- Forms the inner wall of two 180° ball turns, one above the other, and feeds both with grease.
- Datum: the steel end face that closes the part's back, and the midpoint between the two turns.
- Balls: 4.763 mm, on a path of 4.84 mm radius about an axis 1.1 mm from the end face. The turns lie 4.1 mm above and below the midpoint. The passage is 5.2 mm across.
- Seat in the plastic cap: 6.2 mm wide, 16.2 mm long, 4.2 mm deep. The end face traps the part there.
- Grease arrives along the end face at one end of the seat, through a channel 1.6 mm wide and 1.5 mm deep, at up to 5 bar.
- Balls pass at 1 m/s, up to 70 °C, in oil.
- 200,000 needed yearly.

Balls slide and roll past this wall at 1 m/s, so it is acetal, which has low friction and holds its size in oil. It is injection moulded on a flat back.

The shape is a half cylinder of 3 mm radius on a 1.1 mm base, 16 mm long, with 0.1 mm of play in its seat. Two round tracks of 2.6 mm radius cross it. Their mouths flare by 0.19 mm at the back, so a ball coming from the steel meets no step.

A hollow 2 mm wide and 1.5 mm deep along the back continues the grease channel. From its middle a 1.4 mm hole leads to a groove over the crown, which opens into both tracks. Both turns are equally far from the hole, so neither is favoured.

The part in CadQuery (millimetres):

```python
"""Return guide. It lies on its back, and y points up in use."""

from math import radians, sin, tan
import cadquery as cq

LENGTH = 70.4
BREAK = 0.3
BORE_D = 5.2
ROW_RISE = 4.2
RETURN_RISE = ROW_RISE - 0.1  # the turns lie 0.1 nearer the midpoint than the loaded ball rows
BALL_PITCH, ROW_BALLS, TURN_BALLS = 4.84, 15, 3
TURN_STEP = 180 / TURN_BALLS
TURN_R = BALL_PITCH / 2 / sin(radians(TURN_STEP / 2))
TURN_Y = ROW_BALLS * BALL_PITCH / 2
LEAD = TURN_Y - LENGTH / 2
CHANNEL_DEPTH = 1.5
GUIDE_R, GUIDE_L, GUIDE_HOLLOW_W, FEED_D, CHEEK_DRAFT, FLARE = 3, 16, 2, 1.4, 3, 10
FEED_GROOVE = (1.6, 5.6, 1)


def guide_blank():
    """A half cylinder on a low base, along y."""
    envelope = cq.Workplane("XY").rect(4 * GUIDE_R, GUIDE_L).extrude(2 * GUIDE_R, taper=2)
    return (
        cq.Workplane("XZ")
        .slot2D(2 * LEAD + 2 * GUIDE_R, 2 * GUIDE_R, 90)
        .extrude(GUIDE_L, both=True)
        .intersect(envelope)
    )


def guide_hollows():
    """In a guide's back: the grease passage, and the flared mouths of the turns."""
    section = (
        cq.Sketch()
        .trapezoid(GUIDE_HOLLOW_W, CHANNEL_DEPTH, 90 - CHEEK_DRAFT)
        .vertices(">Y")
        .fillet(BREAK)
    )
    passage = (
        cq.Workplane("XZ", origin=(0, 0, CHANNEL_DEPTH / 2))
        .placeSketch(section)
        .extrude(GUIDE_L, both=True)
    )
    mouth = cq.Solid.makeCone(BORE_D / 2 + LEAD * tan(radians(FLARE)), BORE_D / 2, LEAD)
    mouths = (
        cq.Workplane("XY")
        .rarray(2 * TURN_R, 2 * RETURN_RISE, 2, 2)
        .eachpoint(lambda loc: mouth.moved(loc))
    )
    return passage, mouths


turns = (
    cq.Workplane("XY", origin=(0, 0, LEAD))
    .pushPoints([(TURN_R, RETURN_RISE), (TURN_R, -RETURN_RISE)])
    .circle(BORE_D / 2)
    .revolve(180, (0, 0, 0), (0, -1, 0))
)
passage, mouths = guide_hollows()
feed = cq.Workplane("XY").circle(FEED_D / 2).extrude(2 * GUIDE_R)
# from the middle, the grease has the same way to both turns
groove = cq.Workplane("XY", origin=(0, 0, LEAD + GUIDE_R - FEED_GROOVE[2])).box(
    *FEED_GROOVE, centered=(True, True, False)
)

result = guide_blank().cut(turns).cut(passage).cut(mouths).cut(feed).cut(groove)
```
